Inside a mast, a lifting carriage runs on rollers 62.5 mm in diameter and 20 mm wide. Design the left-hand track for them. Heights count from the foot plate's top; the cap's underside is at 2,194.4 mm. The track's back lies against the mast's side sheet. Fore and aft positions count from the rollers' axis, rearward positive. The sheet has clearance holes for M6 at +15, at heights 192, 713, 1,619 and 2,159, and one for M4 at -16, height 1,906. The cap has M4 clearance holes at -4 and +35, 3.2 mm in from the sheet. Each roller presses forward or back with up to 500 N, its middle 21 mm from the sheet. A plastic pad on the axle's end, 7.3 mm from the sheet, steadies the carriage sideways and wants about 1 mm of play. Speed is 83 mm/s. 300 machines a year.

A roller that is pushed both ways needs two facing tracks, and the pad needs a flat between them. A steel channel offers all three in one piece. The 76.2 x 38.1 x 6.35 mm section is 63.5 mm wide inside, which leaves the 62.5 mm roller 1 mm of play. That holds only for a channel with parallel legs, and it must be ordered as such: the common rolled 3 inch channel has legs that slope about 1 in 6 inside, and near its web the roller wouldn't go in. Its web's inner face is 6.35 mm from the sheet, 1 mm from the pad.

The roller's middle bears about 15 mm out from the web: 500 x 15 = 7.5 N m at the leg's root. Spread over 40 mm of length, that is 28 MPa.

I saw the channel to 2,194.4 mm in one length, so no joint crosses the rollers' path. The 6.35 mm web is thick enough to tap, so the four M6 holes and the M4 hole need no nuts, and the screws go in from outside the mast. Two M4 threads, 10 mm deep, in the web's upper end take the cap. S235 is ample, and it can be welded to the foot.

The part in build123d (millimetres):

```python
"""Left rail."""

from build123d import *

PL8 = 7.94
PL13 = 12.7
PITCH = {3: 0.5, 4: 0.7, 5: 0.8, 6: 1.0, 8: 1.25, 10: 1.5, 12: 1.75}
DECK_TOP = 275
MAST_TOP = 2490
FOOT_TOP, CAP_UNDER = DECK_TOP + PL13, MAST_TOP - PL8
RAIL_X, RAIL_WIDTH, RAIL_LEG, RAIL_WALL = 32, 76.2, 38.1, 6.35
RAIL_SCREW_X, RAIL_SCREWS = 47, (480, 1001, 1907, 2447)
RAIL_TOP_SCREWS = (28, 67)
WINDOW_AT = (-28, 2194)
WINDOW_SCREWS = 88
UP = (Align.CENTER, Align.CENTER, Align.MIN)
CUT = Mode.SUBTRACT
PX = (1, 0, 0)
PY = (0, 1, 0)
PZ = (0, 0, 1)
NZ = (0, 0, -1)


def at(origin, z=PZ, x=None):
    """The place whose own z points along z and whose own x along x."""
    return Location(Plane(origin=origin, z_dir=z, x_dir=x or (PY if abs(z[0]) > 0.99 else PX)))


def window(x0, x1, y0, y1, r=0, mode=Mode.ADD):
    """A rectangle in the open sketch."""
    with Locations(((x0 + x1) / 2, (y0 + y1) / 2)):
        if r:
            RectangleRounded(abs(x1 - x0), abs(y1 - y0), r, mode=mode)
        else:
            Rectangle(abs(x1 - x0), abs(y1 - y0), mode=mode)


def boss(start, way, d, length, mode=Mode.ADD):
    """A cylinder in the open part."""
    with Locations(at(start, way)):
        Cylinder(d / 2, length, align=UP, mode=mode)


def bore(start, way, d, depth):
    boss(start, way, d, depth, CUT)


def tapped(start, way, d, depth):
    """A blind thread, drilled three pitches deeper."""
    bore(start, way, d, depth)
    bore(start, way, round(d - PITCH[d] + 0.01, 1), depth + 3 * PITCH[d])


side = -1

with BuildPart() as rail:
    with BuildSketch():
        window(-RAIL_WIDTH / 2, RAIL_WIDTH / 2, 0, RAIL_LEG)
        window(RAIL_WALL - RAIL_WIDTH / 2, RAIL_WIDTH / 2 - RAIL_WALL, RAIL_WALL, RAIL_LEG + 1, mode=CUT)
    extrude(amount=CAP_UNDER - FOOT_TOP)
    for z in RAIL_SCREWS:
        bore((-side * (RAIL_SCREW_X - RAIL_X), 0, z - FOOT_TOP), PY, 6, RAIL_WALL)
    for x in RAIL_TOP_SCREWS:
        tapped((-side * (x - RAIL_X), RAIL_WALL / 2, CAP_UNDER - FOOT_TOP), NZ, 4, 10)
    if side < 0:
        bore((WINDOW_AT[0] + WINDOW_SCREWS / 2 - RAIL_X, 0, WINDOW_AT[1] - FOOT_TOP), PY, 4, RAIL_WALL)

result = rail.part
```
